A plug is pressed into a valve body while the body stands on a small slide. This piece is the slide's deck, and it must keep the pressing force out of the ball guide below.

Datum: centre of the guide block's top; x along the travel, y to the rear.
- Guide block: M3 threads, 4.5 deep, at (±12.5, ±12.5).
- The body stands flat on the deck, at most 20 mm above the guide, from y = -14 to 16. It must slide along x with 0.1 mm play on each side. A peg also backs its front at x = 11.
- An anvil in front has M6 threads at (3, -23) and (19, -23); a cylinder mount behind has them at (3, 51) and (19, 51). Their feet are 16 mm deep: the anvil's from y = -33 to -17, the mount's from 45 to 61.
- These two are forced apart by 2435 N, at times 3409 N, 31 mm above the deck.
- An M5 draw screw in a spacer tube moves the deck from the left, at y = -5, 7 above the guide. The screw pulls with up to 422 N, and the tube pushes with up to 563 N.

Ten a year.

The press tries to bend this deck open, so I size it as a beam. At 16 mm thick the force acts 39 mm above its middle: 2435 x 39 = 95 N m. The weakest section crosses two pin holes, where 38 of the 50 mm width is left. Bending and pull together give about 63 MPa, and the force runs 10 mm beside the deck's middle, which adds 7. At 3409 N the sum is 97 MPa. Mild steel is enough.

The top must stay flat for the body. The M3 heads therefore sink 7.5 mm from above, and the M6 screws for anvil and mount come from below, with heads 7 deep.

Three reamed 6 mm holes take pins that guide the body: two behind it and one in front, where the peg does the rest. Their centres lie 3.1 mm from the body's faces, which leaves the 0.1 mm of play.

The draw screw's M5 thread is 16 mm deep in the left edge. The deck is 94 mm long, milled from plate and zinc-plated.

The model, in build123d:

```python
"""Carriage. The brief's datum, the centre of the guide block's top, lies at x = 27, y = 5, z = 0 here."""

import math
from build123d import *

X, Y, Z, O = Vector(1, 0, 0), Vector(0, 1, 0), Vector(0, 0, 1), Vector(0, 0, 0)
CUT = Mode.SUBTRACT
SIDES = (-1, 1)
M5 = (5, 0.8)
TAP_DRILL = {3: 2.5, 4: 3.3, 5: 4.2, 6: 5, 8: 6.8, 16: 14, 9.728: 8.8}
CLEAR = {3: 3.4, 4: 4.5, 5: 5.5, 6: 6.6, 8: 9, 10: 11}
COUNTERBORE = {3: 6.5, 4: 8, 5: 9.5, 6: 11, 8: 14}
DOWEL = 6
PART_L = 96
PART_Y = (-9, 21)
PART_PLUG = (17, -13)
PIN_PLAY = 0.1
PRESS_T = 12
GUIDE_RAIL_Y = 5
CAR_X = 27
CAR_H = 16
CAR_SCREWS = [(a * 12.5, b * 12.5) for a in SIDES for b in SIDES]
CARRIAGE_X, CARRIAGE_Y, CARRIAGE_T, CAR_SEAT = (3, 53), (-28, 66), 16, 7.5
CARRIAGE_TOP = PRESS_T + CAR_H + CARRIAGE_T
CARRIAGE_PINS = [(x, y + s * (DOWEL / 2 + PIN_PLAY)) for s, y, row in zip(SIDES, PART_Y, ((8,), (8, 48))) for x in row]
PUSHER = (42, 40, 66)
PUSHER_X = -69
PLUG_X = PUSHER_X + PUSHER[0] + PART_L / 2 + PART_PLUG[0]
PLUG_SCREW = 8
ANVIL = (44, 16, 14)
ANVIL_Y = CARRIAGE_Y[0]
MOUNT = (52, 16, 50)
PLUG_SCREW_IN, PLUG_SCREW_SEAT = 6, 7  # the screws of anvil and mount, class 12.9 at 15 N m, stand near the faces that the press lifts
DRAW_Z = 35


def plane(at, z=Z, x=None):
    z = Vector(z)
    return Plane(origin=at, z_dir=z, x_dir=x if x is not None else Y if abs(z.X) > 0.9 else X)


def turned(outline, at=O, along=Z, mode=Mode.ADD):
    """Revolves an outline of (radius, length) about an axis."""
    radial = plane(at, along).x_dir
    with BuildSketch(Plane(origin=at, x_dir=radial, z_dir=radial.cross(Vector(along)))) as section:
        Polygon(*outline, align=None)
    revolve(section.sketch, Axis(at, along), mode=mode)


def point_of(d):
    """Length of a 118 degree drill point."""
    return d / 2 / math.tan(math.radians(59))


def counterbores(points, into, size, depth, seat):
    d, wide = CLEAR[size], COUNTERBORE[size]
    for at in points:
        turned([(0, 0), (wide / 2, 0), (wide / 2, seat), (d / 2, seat), (d / 2, depth), (0, depth)], at, into, CUT)


def taps(points, into, thread, depth):
    """Blind tapped holes, drilled three pitches deeper than the thread."""
    d, core, drilled = thread[0], TAP_DRILL[thread[0]], depth + 3 * thread[1]
    for at in points:
        turned([(0, 0), (d / 2, 0), (d / 2, depth), (core / 2, depth), (core / 2, drilled), (0, drilled + point_of(core))], at, into, CUT)


def on(z, points):
    return [(x, y, z) for x, y in points]


def pierce(points, d):
    """Round holes in the sketch at hand."""
    with Locations(*points):
        Circle(d / 2, mode=CUT)


def panel(x, y, r=0):
    """A rectangle between the bounds x and y in the sketch at hand."""
    with Locations((sum(x) / 2, sum(y) / 2)):
        RectangleRounded(x[1] - x[0], y[1] - y[0], r) if r else Rectangle(x[1] - x[0], y[1] - y[0])


MOUNT_Y = CARRIAGE_Y[1] - MOUNT[1]
PLUG_SCREWS = [(PLUG_X + s * PLUG_SCREW, y) for s in SIDES for y in (ANVIL_Y + ANVIL[1] - PLUG_SCREW_IN, MOUNT_Y + PLUG_SCREW_IN)]
CARRIAGE_SCREWS = [(CAR_X + x, GUIDE_RAIL_Y + y) for x, y in CAR_SCREWS]

with BuildPart() as carriage:
    with BuildSketch():
        panel(CARRIAGE_X, CARRIAGE_Y)
        pierce(CARRIAGE_PINS, DOWEL)
    extrude(amount=CARRIAGE_T)
    counterbores(on(CARRIAGE_T, CARRIAGE_SCREWS), -Z, 3, CARRIAGE_T, CAR_SEAT)
    counterbores(on(0, PLUG_SCREWS), Z, 6, CARRIAGE_T, PLUG_SCREW_SEAT)
    taps([(CARRIAGE_X[0], 0, DRAW_Z - CARRIAGE_TOP + CARRIAGE_T)], X, M5, 16)

result = carriage.part
```
